Inside a lamp shade, a ring has to hold the shade's steel fitter above a plastic diffuser and keep that diffuser central. Datum: the top of a 63 mm steel disc, on the lamp holder's axis, z up.

The diffuser lies on the disc. It is 2 mm thick, 276 mm across, with a 44.8 mm hole. The lamp holder rises through it: 40 mm in diameter above a domed foot (9 mm high, rounded to a 9 mm radius), plain up to z = 15, threaded above that. The fitter is a flat washer, 68 mm outside with a 41 mm hole. It should rest at z = 16 to 20, and a ring nut on the holder's thread clamps the stack by hand.

The ring sits close to a 60 W bulb's holder and is not seen. The owner drops it in during installation. We need 3,000 a year.

Hand clamping beside a warm holder calls for a stiff ring that does not soften, and the shape is a plain stepped tube. Aluminium tube of 47.6 mm outside and 41.3 mm bore is close to size as bought. It only needs facing, one step and parting off. The bore leaves 0.6 mm a side round the holder.

The main length is 16 mm. On the 2 mm diffuser this puts the fitter at z = 18, which is 3 mm above the start of the thread, so the ring nut can pull it tight.

Below the shoulder a pilot of 44.5 mm enters the diffuser's 44.8 mm hole and centres it on the ring with 0.15 mm a side. With the bore's 0.6 mm round the holder, the diffuser can sit up to 0.8 mm off the holder's axis, against 5.7 mm without the pilot, as the holder's domed foot is only 33.3 mm across at the diffuser's top face. The pilot is 1.6 mm long, shorter than the sheet is thick. It therefore never touches the disc, and the clamping force goes through the shoulder into the diffuser. The shoulder bears on a rim about 1.4 mm wide.

CAD program (CadQuery, mm):

```python
"""Spacer. Its shoulder is at z = 0; the pilot centres the diffuser."""

import cadquery as cq

SPACER_D, SPACER_BORE, SPACER_H, SPACER_PILOT_D, SPACER_PILOT_H = 47.625, 41.275, 16, 44.5, 1.6  # 1 7/8 inch tube, spans the holder's cap

result = (
    cq.Workplane("XY")
    .circle(SPACER_D / 2)
    .circle(SPACER_BORE / 2)
    .extrude(SPACER_H)
    .union(
        cq.Workplane("XY")
        .circle(SPACER_PILOT_D / 2)
        .circle(SPACER_BORE / 2)
        .extrude(-SPACER_PILOT_H)
    )
)
```
